- Carries and earths one row of 24 shielded jacks in a 19-inch patch panel. In mm: x from mid-row, y rearward from the front plane, z from mid-height.
- Jacks enter from behind, pitch 17.5: opening 14.7–14.9 x 19.2–19.5, with a 1.5 deep ledge above and below for latches up to 12 x 3.
- Height 21.8; a second one, turned over, joins its top in metal contact.
- Rack: M6 at x ±232.55, z -4.975; ears to ±241.3; body within ±225.
- Front covers: barbs 2.4 wide catch the bottom wall at y 6.4, x ±17.5 to ±192.5, pitch 35.
- End plates: tabs 3.2 x 1.5 through the bottom wall at x ±215.5, y 3.95; bends cross both front edges at x 210.3–212.6, 0.8 deep.
- Cable bar: 1.5 thick arms against x ±219.5, snapped in by 1.8 long tenons top and bottom, 95 N each.
- Earth lead: 6 mm stud, tapped M4, with a 7.5 flange, welded to the rear wall at x 214.2, z 0 before plating, on one frame of each pair.
- Plug: 50 N. 40,000 a year.

A 19.3 mm opening leaves 2.5 mm of the 21.8 mm height for two walls, so the sheet is 1 mm DC01. It is nickel plated to conduct at every jack and at the joint.

The shape is a tray 10 mm deep, open to the front, with an ear at each end. The openings are in its rear wall. Slots of 12.5 x 3.5 mm in both flanges leave the 1.5 mm ledges behind them. They start where the bends end, so they are pierced after forming.

The bottom flange also has slots for the barbs and tabs; both front edges are notched for the end plates' bends. Five 1.7 mm rivet holes in the top flange lie between jacks and just beyond the last ones.

Each flange end has a stop, a seat and a 2 mm catch for a tenon. A 0.6 mm keeper blocks sideways escape, and a tooth limits how far an arm is sprung. Only one end has ramps: the bar hooks in at the other first. At 40,000 a year, dies pay.

The model, in FreeCAD:

```python
"""Jack frame. One row of 24 ports, and the earth rail of its jacks. The upper copy is turned over, so +z is the middle flange of both.

y = 0 is the front plane and the rear lies at -y, so the brief's y has the opposite sign here.
"""

import math

import FreeCAD as App
import Part
from FreeCAD import Vector

WIDTH, HEIGHT = 482.6, 43.6
RACK_X, RACK_Z, RACK_SLOT = 465.1, 31.75, (10, 6.8)
CORNER_R = 3
ROW = HEIGHT / 2
PITCH, PER_GROUP, GROUPS = 17.5, 6, 4
PORTS = PER_GROUP * GROUPS
GROUP_PITCH = PITCH * PER_GROUP
FRAME_T, FRAME_R, FRAME_D = 1, 0.5, 10
JACK_W, JACK_H, LEDGE = 14.8, 19.3, FRAME_R + FRAME_T
LATCH_SLOT = (12.5, 3.5)  # large enough for any jack's rib or latch, up to 12 x 3
HOOK_SLOT, HOOK_Y, HOOK_PITCH = (2.6, 1.4), -7, 2 * PITCH  # far back, so that the bezels' hooks are long enough to bend
END_SLOT, END_SLOT_X = (3.6, 2.3), 215.5  # room for the coat on an ear plate's back and tab
RIVET_HOLE = 1.7
RIVET_Y = -6.5
SIDE_X, EAR_H = 219.5, 21.2
SEAT_FRONT, SEAT_REAR, CATCH, CATCH_LAND, CATCH_R = -2.5, -5, 2, 0.7, 0.3  # a tenon's seat and the catch behind it
KEEPER, KEEPER_X = 0.6, 221.4  # a step on the stop, outside the tenon, keeps an arm from sliding off its catches
GUARD_GAP, GUARD_W, GUARD_L, EAR_STEP = 1.7, 1.2, 1.5, 0.3  # a tooth outside the catch limits the arm's spread
INSIDE_H = ROW - 2 * FRAME_T
WEB_X = SIDE_X - FRAME_T - FRAME_R  # where the web's flat ends
SIDE_H = INSIDE_H - 2 * FRAME_R  # the side wall between web and ear
FLANGE_Y = FRAME_T + FRAME_R - FRAME_D  # where a flange's flat begins; a catch ends here, as a tail would take the side wall's metal
GUARD_X = SIDE_X + CATCH + GUARD_GAP
LATCH_Y = LEDGE + LATCH_SLOT[1] / 2 - FRAME_D
EAR_SLOT_Z = (ROW - RACK_Z) / 2
PLATE_T = 1.5
PLATE_X = 210.3
FOLD_GAP = 3.2
FOLD_NOTCH = (3.5, 1.2)  # in the flanges' front edges
END_SLOT_Y = -FOLD_GAP - PLATE_T / 2

X, Y, Z = Vector(1, 0, 0), Vector(0, 1, 0), Vector(0, 0, 1)


def spaced(pitch, count):
    return [(i - (count - 1) / 2) * pitch for i in range(count)]


PORT_XS = spaced(PITCH, PORTS)
HOOK_XS = spaced(HOOK_PITCH, PORTS // 2)
RIVET_XS = spaced(GROUP_PITCH, GROUPS + 1)


def rounded(corners, u=X, v=Y):
    """A face from corners (x, y) or (x, y, radius), with x along u and y along v."""
    points = [u * corner[0] + v * corner[1] for corner in corners]
    bends = []
    for i, (_, _, *radius) in enumerate(corners):
        point = points[i]
        if not radius:
            bends.append([point])
            continue
        r = radius[0]
        before = (points[i - 1] - point).normalize()
        after = (points[(i + 1) % len(points)] - point).normalize()
        half = before.getAngle(after) / 2
        setback = r / math.tan(half)
        middle = point + (before + after).normalize() * (r / math.sin(half) - r)
        bends.append([point + before * setback, middle, point + after * setback])
    edges = []
    for i, bend in enumerate(bends):
        if len(bend) == 3:
            edges.append(Part.Arc(*bend).toShape())
        edges.append(Part.LineSegment(bend[-1], bends[(i + 1) % len(bends)][0]).toShape())
    return Part.Face(Part.Wire(edges))


def flange_end(ramp):
    """A flange's end (x, y), from its front edge round to its bend: a stop with its guard and keeper, the seat for a tenon of the cable bar, and a catch.

    Only one end's catches have a ramp. The bar is hooked in at the other end first, so that its two arms share the spreading.
    """
    notch = [(PLATE_X + PLATE_T + side * FOLD_NOTCH[0] / 2, y, r) for side, y, r in
             ((-1, 0, CATCH_R), (-1, -FOLD_NOTCH[1], FRAME_R), (1, -FOLD_NOTCH[1], FRAME_R), (1, 0, CATCH_R))]
    outer, guard, floor, tip = GUARD_X + GUARD_W, SEAT_FRONT - GUARD_L, SIDE_X - FRAME_R, SIDE_X + CATCH
    rear = [(tip, SEAT_REAR - CATCH_LAND, FRAME_R), (floor, FLANGE_Y)] if ramp else [(tip, FLANGE_Y, FRAME_R)]
    keeper = [(GUARD_X, SEAT_FRONT - KEEPER), (KEEPER_X, SEAT_FRONT - KEEPER, CATCH_R), (KEEPER_X, SEAT_FRONT)]
    return [*notch, (outer, 0, FRAME_R), (outer, guard, FRAME_R), (GUARD_X, guard, FRAME_R), *keeper,
            (floor, SEAT_FRONT, FRAME_R), (floor, SEAT_REAR, FRAME_R), (tip, SEAT_REAR, CATCH_R), *rear, (WEB_X, FLANGE_Y)]


def ear_edge():
    """An ear's upper edge (x, z), from its bend outward; it is stepped down to pass the flange's stop."""
    step_x = GUARD_X + GUARD_W + EAR_STEP
    return [(SIDE_X + FRAME_R, SIDE_H / 2), (step_x, SIDE_H / 2, FRAME_R), (step_x, EAR_H / 2, FRAME_R), (WIDTH / 2, EAR_H / 2, CORNER_R)]


def frame_form():
    """The jack frame without its holes: a channel open to the front, its web stepped forward into an ear at each end."""
    outer_r, web_y, inside_x = FRAME_R + FRAME_T, FRAME_T - FRAME_D, SIDE_X - FRAME_T
    channel = rounded([(FLANGE_Y + 1, -ROW / 2), (-FRAME_D, -ROW / 2, outer_r), (-FRAME_D, ROW / 2, outer_r), (FLANGE_Y + 1, ROW / 2),
                       (FLANGE_Y + 1, INSIDE_H / 2), (web_y, INSIDE_H / 2, FRAME_R), (web_y, -INSIDE_H / 2, FRAME_R),
                       (FLANGE_Y + 1, -INSIDE_H / 2)], Y, Z)
    form = channel.translated(X * -WEB_X).extrude(X * (2 * WEB_X))
    parts = []
    for outward in (X, X * -1):
        # Side wall with its two bends
        side = rounded([(WEB_X - 1, -FRAME_D), (SIDE_X, -FRAME_D, outer_r), (SIDE_X, -FRAME_T, FRAME_R), (GUARD_X, -FRAME_T),
                        (GUARD_X, 0), (inside_x, 0, outer_r), (inside_x, web_y, FRAME_R), (WEB_X - 1, web_y)], outward, Y)
        parts.append(side.translated(Z * (-SIDE_H / 2)).extrude(Z * SIDE_H))
        # Ear
        ear = rounded([(x, -z, *r) for x, z, *r in ear_edge()] + ear_edge()[::-1], outward, Z)
        parts.append(ear.extrude(Y * -FRAME_T))
    # Flanges
    flange = rounded(flange_end(ramp=False)[::-1] + [(-x, *rest) for x, *rest in flange_end(ramp=True)])
    for z in (-ROW / 2, INSIDE_H / 2):
        parts.append(flange.translated(Z * z).extrude(Z * FRAME_T))
    return form.fuse(parts).removeSplitter()


def rack_slot(x, z):
    """A slot with round ends through an ear."""
    length, width = RACK_SLOT
    r, flat = width / 2, (length - width) / 2
    a, b = Vector(x - flat, 0, z - r), Vector(x + flat, 0, z - r)
    c, d = Vector(x + flat, 0, z + r), Vector(x - flat, 0, z + r)
    outline = Part.Wire([
        Part.LineSegment(a, b).toShape(),
        Part.Arc(b, Vector(x + length / 2, 0, z), c).toShape(),
        Part.LineSegment(c, d).toShape(),
        Part.Arc(d, Vector(x - length / 2, 0, z), a).toShape(),
    ])
    return Part.Face(outline).extrude(Y * -FRAME_D)


def flange_slot(x, y, size, radius, top):
    """A rectangular slot with rounded corners, from z = top down to -ROW."""
    length, width = size
    face = rounded([(x + i * length / 2, y + j * width / 2, radius) for i, j in ((-1, -1), (1, -1), (1, 1), (-1, 1))])
    return face.translated(Z * -ROW).extrude(Z * (top + ROW))


ports = [Part.makeBox(JACK_W, FRAME_D, JACK_H, Vector(x - JACK_W / 2, -FRAME_D, -JACK_H / 2)) for x in PORT_XS]
rack_slots = [rack_slot(x, EAR_SLOT_Z) for x in (-RACK_X / 2, RACK_X / 2)]
frame = frame_form().cut(ports + rack_slots)
# Slots in both flanges, for the jacks' latches
latch_slots = [flange_slot(x, LATCH_Y, LATCH_SLOT, FRAME_R, ROW) for x in PORT_XS]
frame = frame.cut(latch_slots)
# Slots in the outer flange, for the bezels' hooks and the ear plates' tabs
hook_slots = [flange_slot(x, HOOK_Y, HOOK_SLOT, CATCH_R, 0) for x in HOOK_XS]
end_slots = [flange_slot(x, END_SLOT_Y, END_SLOT, CATCH_R, 0) for x in (-END_SLOT_X, END_SLOT_X)]
frame = frame.cut(hook_slots + end_slots)
# Rivet holes in the middle flange
frame = frame.cut([Part.makeCylinder(RIVET_HOLE / 2, ROW, Vector(x, RIVET_Y, 0)) for x in RIVET_XS])

result = frame.removeSplitter()
Part.show(result)
```
